Clips a 110 g processor under a cooler's base; 50,000 a year, V-0 plastic. Mm from the processor's centre; z = 0 is its underside.
- Package 76 x 56.5 x 1.3; lid 69 x 50. Notches 1.7 deep: +x end, y = 20, 3 wide; -x end, y = 23, 2 wide.
- Base, 108 x 78, z = 5.3 to 9.3: holes of 7.2 at ±(48, 34.4) and 2.5 at (48.4, -24); end notches 5 wide, 1.2 deep at ±(54, -32); corners cut off by 3.2 at ±(54, -39), of which the one at (54, -39) is the pin 1 corner. Below it, a 72 x 52 block down to 3.8.
- Socket walls reach z = 2 around the package, with 8 mm cut-outs mid-end, open to z = -2.
- Guide posts need 5.4 at (-47.3, -34.4), 4.2 at (47.3, 34.4), and share the 7.2 holes.
- Nut tails, 7 mm, hang at ±(47.3, -34.4) and (0, ±34.4).
- Everything must fit one way only; the processor must release by hand.

Socket walls crowd the package, so the carrier holds it from above. A flat frame, 1.2 mm thick, starts at z = 2.3, and only two latches, 7 mm wide, reach down through the cut-outs. Each catches the package by 0.6 mm and has a tab to press for release.

The latch's spring is a rib 1.2 mm thick and 28 mm long, held at both ends. Bent by 0.6 mm it sees about 12 x 2,400 x 1.2 x 0.6 / 28² = 26 MPa, about half the yield of PC-ABS, which I choose in a V0 grade.

Two tall hooks share the 7.2 mm holes with the guide posts, so their inner sides are flat. Two short hooks use the end notches. Unlike keys, unlike post holes and one peg allow a single way round.

Two ribs all round stiffen the frame; the inner one clears the block by 0.4 mm at its long sides. Windows under the hooks' barbs let a plain two-part mould form them.

CAD program (FreeCAD, mm):

```python
"""Carrier. Here z = 0 lies 1.8 (cpu_z) below the package's underside, so heights are 1.8 more than in the brief."""

import FreeCAD as App
import Part
from FreeCAD import Vector
from math import atan2, degrees, radians, sqrt, tan

SIDES = (1, -1)
cpu_l = 76
cpu_board = 1.3
cpu_h = 3.7
cpu_z = 1.8
lid_l, lid_w, lid_r = 69, 50, 2
cpu_notches, cpu_notch_depth = {1: (20, 3), -1: (23, 2)}, 1.7  # unlike at the two ends: y and width
grease_t = 0.1
block_w = 52
block_t = 1.5
block_z = cpu_z + cpu_h + grease_t
base_l = 108
base_w = 78
base_t = 4
base_chamfer = 3.2
base_z = block_z + block_t
deck = base_z + base_t
nut_x = 47.3
nut_y = 34.4
nuts = [(-nut_x, nut_y), (nut_x, -nut_y), (0, -nut_y), (0, nut_y)]  # in the order of tightening
guide_x, guide_d = 48, 7.2  # each takes a guide post and, outside it, a hook of the carrier
guides = [(s * guide_x, s * nut_y) for s in SIDES]
notch_y = 32
notch_depth = 1.2
key_at = (48.4, -24)  # hole for the carrier's peg, which lets it on one way only
draft = 0.75
carrier_z, carrier_t, carrier_wall, cpu_play = cpu_z + 2.3, 1.2, 1.2, 0.2
carrier_top = carrier_z + carrier_t
pad_x, pad_y, rest_l = 36, 16.5, 10
waist_l, waist_w, end_bar, rib_gap, stud_hole = 98, 60, 3, 0.4, 7.8
post_holes, post_slot = {-1: 5.4, 1: 4.2}, 0.6  # for the LGA 3647 bolster plate's large and small guide post
peg_size = (2, 2.4)  # across, and into the base
hook_t, hook_flat, hook_lead, hook_play, barb_play = 1, 2, 0.6, 0.1, 0.15  # flat: a tall hook's inner face, from its hole's middle; lead: lead-in at the tips
tall_hook, end_hook = (5, 2, 7, 0.8), (4.4, 3.6, 2.6, 0.45)  # width at the root and at the tip, height over the deck, catch
latch_w, latch_catch, latch_beam, latch_tab = 7, 0.6, 28, 5.4  # hold the processor; a press on the tab lets it go


def polygon(points):
    """Closed wire through the points."""
    return Part.makePolygon(points + points[:1])


def rounded_box(length, width, r, bottom, top, places=((0, 0),)):
    """Boxes with rounded upright edges, from one height to another."""
    boxes = []
    for px, py in places:
        box = Part.makeBox(length, width, top - bottom, Vector(px - length / 2, py - width / 2, bottom))
        upright = [e for e in box.Edges if abs(e.tangentAt(e.FirstParameter).z) > 0.9]
        boxes.append(box.makeFillet(r, upright))
    return boxes[0] if len(boxes) == 1 else Part.makeCompound(boxes)


def prism(points, half_width):
    """Extrudes a profile of (x, z) both ways along y."""
    profile = polygon([Vector(px, -half_width, pz) for px, pz in points])
    return Part.Face(profile).extrude(Vector(0, 2 * half_width, 0))


def turned(points):
    """Revolves a profile of (r, z) about z."""
    profile = polygon([Vector(r, 0, pz) for r, pz in points])
    solid = Part.Face(profile).revolve(Vector(0, 0, 0), Vector(0, 0, 1), 360)
    # half a turn puts the seam at -x, clear of the hooks
    return solid.rotated(Vector(0, 0, 0), Vector(0, 0, 1), 180)


def lean(height, angle=draft):
    return height * tan(radians(angle))


def hook_taper(size, y):
    """The room that a hook fills, seen along x."""
    root, tip, high, _ = size
    profile = polygon([
        Vector(0, y - root / 2, carrier_z),
        Vector(0, y + root / 2, carrier_z),
        Vector(0, y + tip / 2, deck + high),
        Vector(0, y - tip / 2, deck + high),
    ])
    return Part.Face(profile).extrude(Vector(base_l, 0, 0))


def carrier_hooks():
    """The two hooks at the +x end, and the windows under their barbs."""
    barb, slope = deck + barb_play, lean(deck - carrier_z)
    r, x = guide_d / 2 - hook_play, base_l / 2 - notch_depth + hook_play
    out, back = r + hook_play + tall_hook[3], x - hook_play - end_hook[3]
    top = deck + tall_hook[2]
    # round to the hole, flat to the guide post
    post = turned(
        [(0, carrier_z), (r - slope, carrier_z), (r, barb), (out, barb), (out, barb + 0.6), (r - hook_lead, top), (0, top)]
    ).common(
        prism([(hook_flat, carrier_z), (guide_d, carrier_z), (guide_d, top), (hook_flat + lean(top - carrier_z, 0.5), top)], guide_d)
    )
    round_window = turned(
        [(r - hook_t / 2, carrier_z), (base_l / 2 - nut_x + 2, carrier_z), (base_l / 2 - nut_x + 2, carrier_top), (out, barb), (r - hook_t / 2, barb)]
    ).common(
        Part.makeBox(base_w, base_w, base_w, Vector(hook_flat + 0.2, -base_w / 2, 0))
    )
    blade = prism(
        [(x + slope, carrier_z), (x + hook_t + slope, carrier_z), (x + hook_t - 0.05, deck + end_hook[2]),
         (x + hook_lead - 0.1, deck + end_hook[2]), (back, barb + 0.4), (back, barb), (x, barb)],
        base_w,
    )
    flat_window = prism([(x + hook_t / 2, carrier_z), (x + hook_t / 2, barb), (back, barb), (back - 0.3, carrier_z)], base_w)
    tall, end = hook_taper(tall_hook, nut_y), hook_taper(end_hook, -notch_y)
    return [
        a.translated(Vector(*guides[0], 0)).common(tall).fuse(b.common(end))
        for a, b in ((post, blade), (round_window, flat_window))
    ]


x, y = base_l / 2, base_w / 2
seat_l, open_l, open_w = cpu_l + 2 * cpu_play, lid_l + 2 * cpu_play, lid_w + 2 * cpu_play
hooks, windows = carrier_hooks()

# for the lid, and for the latches at its ends
opening = rounded_box(open_l, open_w, lid_r, 0, base_z).fuse(
    rounded_box(waist_l - 2 * end_bar, latch_beam, 1, 0, base_z)
)

at, tip = seat_l / 2, cpu_l / 2 - latch_catch
back, end, knob = at + carrier_wall, at + carrier_wall + latch_tab, carrier_z - 0.8
latch = prism(
    [(at, 0), (back - lean(carrier_z), 0), (back, carrier_z), (end - 2, carrier_z), (end - 1.2, knob), (end, knob), (end, carrier_top),
     (at, carrier_top), (at, cpu_z), (tip, cpu_z), (tip, cpu_z - 0.2)],
    latch_w / 2,
)
root_edge = min(latch.Edges, key=lambda e: e.CenterOfMass.distanceToPoint(Vector(back, 0, carrier_z)))
latch = latch.makeFillet(0.5, [root_edge])

# frame with four corner pads
pads = [(i * (x + pad_x) / 2, j * (y + pad_y) / 2) for i in SIDES for j in SIDES]
part = Part.makeBox(waist_l, waist_w, carrier_t, Vector(-waist_l / 2, -waist_w / 2, carrier_z))
part = part.fuse(rounded_box(x - pad_x, y - pad_y, 0.5, carrier_z, carrier_top, pads))
# rim round the lid, over the package's margin
part = part.fuse(
    rounded_box(open_l + 2 * carrier_wall, open_w + 4 * carrier_wall, lid_r, cpu_z + cpu_board + cpu_play, carrier_z)
)
part = part.cut(opening)
for px, py in nuts[:2]:
    part = part.cut(Part.makeCylinder(stud_hole / 2, carrier_t, Vector(px, py, carrier_z)))
part = part.cut(Part.makeCylinder(post_holes[-1] / 2, carrier_t, Vector(-nut_x, -nut_y, carrier_z)))

a, r = post_slot / 2, post_holes[1] / 2
outline = Part.Wire([
    Part.LineSegment(Vector(-a, -r, 0), Vector(a, -r, 0)).toShape(),
    Part.Arc(Vector(a, -r, 0), Vector(a + r, 0, 0), Vector(a, r, 0)).toShape(),
    Part.LineSegment(Vector(a, r, 0), Vector(-a, r, 0)).toShape(),
    Part.Arc(Vector(-a, r, 0), Vector(-a - r, 0, 0), Vector(-a, -r, 0)).toShape(),
])
slot = Part.Face(outline).extrude(Vector(0, 0, carrier_t))
slot = slot.rotated(Vector(0, 0, 0), Vector(0, 0, 1), degrees(atan2(nut_y, nut_x)))
part = part.cut(slot.translated(Vector(nut_x, nut_y, carrier_z)))

# keys in the package's notches
for side, (key_y, width) in cpu_notches.items():
    place = (side * (cpu_l - cpu_notch_depth + cpu_play) / 2, key_y)
    part = part.fuse(
        rounded_box(cpu_notch_depth - cpu_play, width - 2 * cpu_play, 0.3, cpu_z + cpu_play, carrier_z, [place])
    )

# two ribs all round; the inner one's ends are the latches' springs
for length, width, high in ((waist_l, waist_w, base_z), (seat_l + 2 * carrier_wall, block_w + 2 * (rib_gap + carrier_wall), base_z - rib_gap)):
    part = part.fuse(
        rounded_box(length, width, carrier_wall + 0.5, carrier_z, high).cut(
            rounded_box(length - 2 * carrier_wall, width - 2 * carrier_wall, 0.5, carrier_z, high)
        )
    )

part = part.fuse(
    Part.makeCone(peg_size[0] / 2 + 0.1, peg_size[0] / 2, base_z + peg_size[1] - carrier_top, Vector(*key_at, carrier_top))
)

# ribs that bear under the base
part = part.fuse(
    rounded_box(rest_l, carrier_wall, 0.5, carrier_top, base_z, [(s * (x - rest_l / 2), s * (y - carrier_wall / 2)) for s in SIDES])
).fuse(
    rounded_box(carrier_wall, rest_l, 0.5, carrier_top, base_z, [(s * (x - carrier_wall / 2), -s * (pad_y + rest_l / 2)) for s in SIDES])
)

# post that marks the pin 1 corner
post = base_chamfer - 0.5
sections = []
for z in (carrier_top, deck - 1):
    inset = lean(z - carrier_top)
    near, far = 0.2 + inset, post - 0.2 - inset * (1 + sqrt(2))
    sections.append(polygon([Vector(x - near, near - y, z), Vector(x - near, far - y, z), Vector(x - far, near - y, z)]))
part = part.fuse(Part.makeLoft(sections, True, True))

for angle in (0, 180):
    turn = (Vector(0, 0, 0), Vector(0, 0, 1), angle)
    part = part.fuse(latch.rotated(*turn)).cut(windows.rotated(*turn)).fuse(hooks.rotated(*turn))

result = part.removeSplitter()
Part.show(result)
```
